Each end of a 10x38 cartridge fuse sits in a spring cup that carries its current and lets go by hand. Datum: the contact's flat face that the cup sits on, plus towards the fuse.

- Contact: flat 6.95 across, with a 3.5 rivet tail. The formed head, 5.0 across and 0.9 high, is the fuse's end stop and expects a 0.6 floor under it.
- Fuse cap: 10.3 ±0.1 across, 10 long, edge radius about 0.8. Its end may lie up to 2.2 off the stop, and it may arrive 0.9 off axis.
- Room: a plastic bore, 12.6 across at the datum and 12.8 at +10; the bore's end, at +12.7, must stand beyond the cup.
- 30 A at most; up to 110 °C in normal running.
- Fuse pulls out with 5 to 20 N.
- Two per holder, 400,000 a year.

Eight separate fingers follow a cap that is off size or off axis, and share the current over 12.5 mm² of metal. Phosphor bronze serves as conductor and spring in one, so the whole cup is a star stamped from 0.6 mm strip, formed up over a mandrel and tinned.

The fingers are 2.6 mm wide and lean in by 4.5°, to 9.7 mm across. A 10.3 mm cap spreads each by 0.29 mm for about 4 N. The root sees 4.1 × 8.5 / 0.156 = 223 MPa, modest for spring strip. With friction of 0.3, pull-out is 8 × 4.1 × 0.3 = 10 N.

The tips flare outwards to gather the cap's rounded edge. Spread on a fuse, the cup is about 12.5 mm across and still clears the bore. It is 10.2 mm tall, so the plastic stands 2.6 mm beyond it.

The bends have a 1.2 mm inside radius, twice the thickness, and the corners are rounded.

The model, in CadQuery:

```python
"""Fuse cup. Fingers that lean inward, drawn free: the fuse's cap spreads each by about 0.3."""

import math
import cadquery as cq

cup_t, cup_floor_r, rivet_hole = 0.6, 4.15, 3.6
fingers, finger_w, corner_r = 8, 2.6, 0.3
finger_root, finger_l, finger_tip = 4.2, 6.8, 0.7
finger_bend_r, finger_lean, finger_flare = 1.2, 4.5, 28

bend_r = finger_bend_r + cup_t / 2  # at the middle of the sheet
leg_angle = 90 + finger_lean
tip_angle = leg_angle - finger_flare


def along(angle):
    return cq.Vector(math.cos(math.radians(angle)), math.sin(math.radians(angle)))


def outward(angle):
    return along(angle - 90)


knee = cq.Vector(finger_root, cup_t / 2 + bend_r)
crown = knee + along(leg_angle) * finger_l + outward(leg_angle) * (2 * bend_r)


def side(offset):
    """Points along one side of the finger, from root to tip."""
    points = [knee + outward(a) * (bend_r + offset) for a in (0, leg_angle / 2, leg_angle)]
    points += [
        crown - outward(a) * (bend_r - offset)
        for a in (leg_angle, (leg_angle + tip_angle) / 2, tip_angle)
    ]
    points.append(points[-1] + along(tip_angle) * finger_tip)
    return [(p.x, p.y) for p in points]


outer, inner = side(cup_t / 2), side(-cup_t / 2)

finger = (
    cq.Workplane("XZ")
    .moveTo(*outer[0])
    .threePointArc(outer[1], outer[2])
    .lineTo(*outer[3])
    .threePointArc(outer[4], outer[5])
    .lineTo(*outer[6])
    .lineTo(*inner[6])
    .lineTo(*inner[5])
    .threePointArc(inner[4], inner[3])
    .lineTo(*inner[2])
    .threePointArc(inner[1], inner[0])
    .close()
    .extrude(finger_w / 2, both=True)
    .faces(">Z")
    .edges("not |Y")
    .fillet(corner_r)
)

spoke = cq.Workplane("XY").box(finger_root, finger_w, cup_t, centered=(False, True, False))
cup = cq.Workplane("XY").circle(cup_floor_r).extrude(cup_t)
for i in range(fingers):
    cup = cup.union(spoke.rotate((0, 0, 0), (0, 0, 1), i * 360 / fingers))

cup = (
    cup.edges("|Z")
    .filter(lambda e: math.hypot(e.Center().x, e.Center().y) < finger_root)
    .fillet(corner_r)
)
cup = cup.cut(cq.Workplane("XY").circle(rivet_hole / 2).extrude(cup_t))

for i in range(fingers):
    cup = cup.union(finger.rotate((0, 0, 0), (0, 0, 1), i * 360 / fingers))

result = cup
```
